This open box hangs in a mower's cover, receives a 3.5 kg battery and keeps rain out of the electronics below; it must not feed a fire, and 1,000 are made a year. The datum is the cover's ledge above the drive axle (y rearward, z up). The battery measures 175 × 95 mm at the ledge, centred at y = 2, narrows by 1° a side, has corner radii of 22 mm in front and 10 behind, and reaches down to z = −148.5; its flange carries a foam seal 4 mm thick under z = 12.5. Eight screws at (±98, −28), (±98, 36), (±35, −56) and (±35, 60) hold the well on a sponge cord, a 29.6 × 13.6 connector, bedded in sealant, seats from below at y = 2, z = −160 with screws at x = ±21, and a drainpipe, joined to the well by a foam washer 7 × 15 × 6, waits at (0, 36), z = −157.

Next to lithium cells the plastic must put itself out, so I take PC-ABS of grade V0. A deep box with one draw is a plain injection moulding.

Walls are 2.5 mm with 1° of draft, the battery's own taper, and leave 0.6 mm round it. The corners repeat its two radii, so it goes in only one way round.

A flange 15 mm wide spreads the eight screws' pull over the cord. Inside it a collar rises 9.8 mm above the ledge. There it squeezes the battery's foam from 4 to 2.7 mm and keeps water on the ledge from running in.

Whatever still enters must leave. The battery stands on four ribs 2 mm high, clear of the floor, and a 6 mm hole drains over the pipe. The pipe ends 4 mm below the floor, so the foam washer, stuck under the hole and squeezed from 6 to 4 mm, closes that gap. Two bosses under the floor carry the connector's screws in blind holes, so the screws open no path for water. The connector's window does: it leaves 0.2 mm round the connector, which the sealant must fill all the way round.

CAD program (CadQuery, mm):

```python
"""Battery well. Here z counts from the ground, so the brief's datum, the cover's ledge, lies at z = 335."""

import math
import cadquery as cq

WALL = 3  # thickness of the flange; the box's own walls are 2.5
DRAFT = 1.5
SMALL_PILOT = 2.3  # cored holes for 2.9 thread-forming screws
SIDES = (1, -1)  # left, right
LEDGE = 335
WELL, WELL_FLOOR, WELL_RIM = (88, -46, 50), 182, 15  # half width, front, rear
WELL_CORNERS = (22, 10)  # front and rear: the pack goes in one way round only
WELL_SCREWS = [(s * x, y) for x, y in ((98, -28), (98, 36), (35, -56), (35, 60)) for s in SIDES]
WELL_RIBS, WELL_RIB_H = (-70, -35, 35, 70), 2  # the pack stands on these, clear of any water
WELL_DRAIN = (0, 36)
PACK_Y, PACK_TOP, PACK_WALL = 2, 350, 2.5
FOAM_GAP = 2.7


def lean(height, angle=DRAFT):
    return height * math.tan(math.radians(angle))


def outline(z, inset=0):
    """The well's plan at height z, moved inward by inset."""
    x, front, rear = WELL[0] - inset, WELL[1] + inset, WELL[2] - inset
    rf, rr = (r - inset for r in WELL_CORNERS)
    return (
        cq.Workplane("XY", origin=(0, 0, z))
        .moveTo(-x + rf, front)
        .lineTo(x - rf, front)
        .tangentArcPoint((x, front + rf), relative=False)
        .lineTo(x, rear - rr)
        .tangentArcPoint((x - rr, rear), relative=False)
        .lineTo(-x + rr, rear)
        .tangentArcPoint((-x, rear - rr), relative=False)
        .lineTo(-x, front + rf)
        .tangentArcPoint((-x + rf, front), relative=False)
        .close()
        .val()
    )


def stack(levels):
    """A solid ruled through the well's plan at several (height, inset)."""
    return cq.Workplane(obj=cq.Solid.makeLoft([outline(z, inset) for z, inset in levels], True))


def drafted(start, end, inset=0):
    """The well's plan drawn from start to end, narrowing by the draft."""
    return stack([(start, inset), (end, inset + lean(abs(end - start)))])


def post(d, start, end, at, angle=1):
    """A boss or a cored hole: d across at start, narrowing toward end."""
    height = abs(end - start)
    return cq.Workplane(
        obj=cq.Solid.makeCone(
            d / 2,
            d / 2 - lean(height, angle),
            height,
            cq.Vector(at[0], at[1], start),
            cq.Vector(0, 0, math.copysign(1, end - start)),
        )
    )


def pilot(mouth, floor, at, d):
    """The cored hole of a thread-forming screw."""
    return post(d + 0.1, mouth, floor, at, angle=0.5)


PLUG, PLUG_SEAT, PLUG_SCREWS = (30, 14), WELL_FLOOR - 7, [(-21, PACK_Y), (21, PACK_Y)]  # the blade connector between well and pack
PACK_FOOT = WELL_FLOOR + 2.5 + WELL_RIB_H
WELL_TOP = PACK_TOP - PACK_WALL - FOAM_GAP


def well_body(inset=0):
    return stack([(z, inset - 2.5 + lean(LEDGE - z, 1)) for z in (WELL_FLOOR + inset, WELL_TOP + 1 if inset else LEDGE + WALL)])


well = (
    well_body()
    .union(drafted(LEDGE + WALL, LEDGE, inset=-WELL_RIM))
    .union(drafted(LEDGE + WALL, WELL_TOP, inset=-2.8))
    .cut(well_body(2.5))
)

for at in PLUG_SCREWS:
    well = well.union(post(6.4, WELL_FLOOR + 1, PLUG_SEAT, at))

ribs = (
    cq.Workplane("XY", origin=(0, 0, WELL_FLOOR + 1))
    .pushPoints([(x, PACK_Y) for x in WELL_RIBS])
    .rect(2, 72)
    .extrude(PACK_FOOT - WELL_FLOOR - 1, taper=DRAFT)
)
well = well.union(ribs)

drain = cq.Workplane("XY", origin=(0, 0, WELL_FLOOR)).moveTo(*WELL_DRAIN).circle(3).extrude(3)
plug_window = (
    cq.Workplane("XY", origin=(0, 0, WELL_FLOOR))
    .center(0, PACK_Y)
    .rect(*PLUG)
    .extrude(3)
    .edges("|Z")
    .fillet(2)
)
well = well.cut(drain).cut(plug_window)

for at in PLUG_SCREWS:
    well = well.cut(pilot(PLUG_SEAT, WELL_FLOOR + 1.2, at, SMALL_PILOT))

screw_holes = cq.Workplane("XY", origin=(0, 0, LEDGE)).pushPoints(WELL_SCREWS).circle(4.6 / 2).extrude(WALL)
well = well.cut(screw_holes)

result = well
```
